- Flip-off cover for the needle's place on an injection vial. It comes off under one gloved thumb at 10 to 30 N and must not go back on tight.
- Datum: the top face of the metal cap it sits on. The cap is 13.8 mm across, with a 0.8 mm corner radius, and its top is 0.2 mm thick with a 7 mm round opening.
- Below that sheet is a rubber dish, 9.2 mm across at the top and 8 mm at its floor. The floor lies 0.8 mm under the sheet and may rise by 0.4 mm.
- The cap's skirt ends 6.5 mm below the datum before crimping and 5.8 mm after; the lower 3 mm of the straight skirt stays free for crimping.
- Stay within 16 mm across and 6 mm above the datum.
- Steamed at 121 °C after it is fixed to the cap.
- Yearly need: 20 million.

Polypropylene takes the steam, and bends and stays bent, which is what the fixing needs. The button is injection moulded with six straight lugs, 1.0 mm long. Once they are through the opening, a hot tip spreads their feet to 7.8 mm, 0.4 mm under the metal. The feet are 0.3 mm thick, so the rubber clears them by 0.1 mm even when it rises fully.

The thumb lifts a lip 15.7 mm across, and the button rocks on the cap's far edge. The lugs see 14.75/6.9 = 2.1 times the thumb's force. Slits of 1.8 mm leave 47% of the ring as lugs; I estimate 14 to 18 N at the thumb, to be tested. The feet fold as they draw out, so they can't grip again.

The skirt is 1.9 mm long, so it meets the cap before the lugs do and guides them in. It has 1 degree of draft. The top is recessed 0.2 mm, which keeps the gate mark below the rim.

The part in OpenSCAD (millimetres):

```openscad
// Button. The underside, which lies on the shell, is z = 0. The lugs are moulded straight, and staked once in the shell.

$fn = 96;
ARC_STEPS = 6;  // facets along each rounded corner of the section

SHEET_T = 0.2;
BUTTON_D = 15.2;
BUTTON_H = 3.2;
BUTTON_T = 1.3;
BUTTON_R = 0.4;
LIP_D = 15.7;
LIP_H = 0.5;
BLEND_R = 0.1;
RECESS_D = 13;  // inside the top's raised rim
RECESS_DEPTH = 0.2;
SKIRT_BORE = 13.95;
DRAFT = 1;
COLLAR_D = 6.9;  // stands in the shell's opening
COLLAR_T = 0.3;
LUGS = 6;  // slits part the collar into lugs, whose width sets the opening force
SLIT_W = 1.8;
FOOT_D = 7.8;  // over the lugs' feet, which are heat-staked outward under the shell's top
SKIRT_H = BUTTON_H - BUTTON_T;

function rise(run, angle) = run * tan(angle);

function unit(v) = v / norm(v);

// Points of the arc that rounds corner p, between its neighbours a and b.
function arc(a, p, b, radius) =
    let (
        u = unit(a - p),
        v = unit(b - p),
        angle = acos(u * v),
        centre = p + unit(u + v) * radius / sin(angle / 2),
        start = p + u * radius / tan(angle / 2) - centre,
        from = atan2(start[1], start[0]),
        sweep = (cross(u, v) < 0 ? 1 : -1) * (180 - angle)
    )
    [for (i = [0:ARC_STEPS])
        let (t = from + sweep * i / ARC_STEPS)
        centre + radius * [cos(t), sin(t)]];

// A half section through corners [r, z] or, rounded, [r, z, radius].
module section(corners) {
    n = len(corners);
    xy = [for (corner = corners) [corner[0], corner[1]]];
    polygon([for (i = [0:n - 1])
        each len(corners[i]) == 3
            ? arc(xy[(i + n - 1) % n], xy[i], xy[(i + 1) % n], corners[i][2])
            : [xy[i]]]);
}

staked = true;

collar = COLLAR_D / 2;
bore = COLLAR_D / 2 - COLLAR_T;
foot = FOOT_D / 2;
lip_z = LIP_H - SKIRT_H;
end_z = -SHEET_T - COLLAR_T;
length = SHEET_T + COLLAR_T * (pow(foot, 2) - pow(bore, 2)) / (pow(collar, 2) - pow(bore, 2));
lug_end = staked
    ? [[collar, -SHEET_T], [foot, -SHEET_T], [foot, end_z, BLEND_R], [bore, end_z, COLLAR_T]]
    : [[collar, -length, 2 * BLEND_R], [bore, -length]];

module button() {
    difference() {
        rotate_extrude()
            section(concat(
                [
                    [0, BUTTON_T - RECESS_DEPTH],
                    [RECESS_D / 2 - RECESS_DEPTH, BUTTON_T - RECESS_DEPTH, BLEND_R],
                    [RECESS_D / 2, BUTTON_T, BLEND_R],
                    [BUTTON_D / 2 - rise(BUTTON_H - LIP_H, DRAFT), BUTTON_T, BUTTON_R],
                    [BUTTON_D / 2, lip_z, BLEND_R],
                    [LIP_D / 2 - rise(LIP_H, DRAFT), lip_z, BLEND_R],
                    [LIP_D / 2, -SKIRT_H],
                    [SKIRT_BORE / 2 + rise(SKIRT_H, DRAFT), -SKIRT_H],
                    [SKIRT_BORE / 2, 0, BUTTON_R],
                    [collar, 0]
                ],
                lug_end,
                [[bore, 0, BLEND_R], [0, 0]]
            ));

        // The slits end flush with the underside.
        for (i = [0:LUGS - 1])
            rotate([0, 0, i * 360 / LUGS])
                translate([collar - SLIT_W / 2, -SLIT_W / 2, -SKIRT_H])
                    cube([SLIT_W, SLIT_W, SKIRT_H]);
    }
}

button();
```
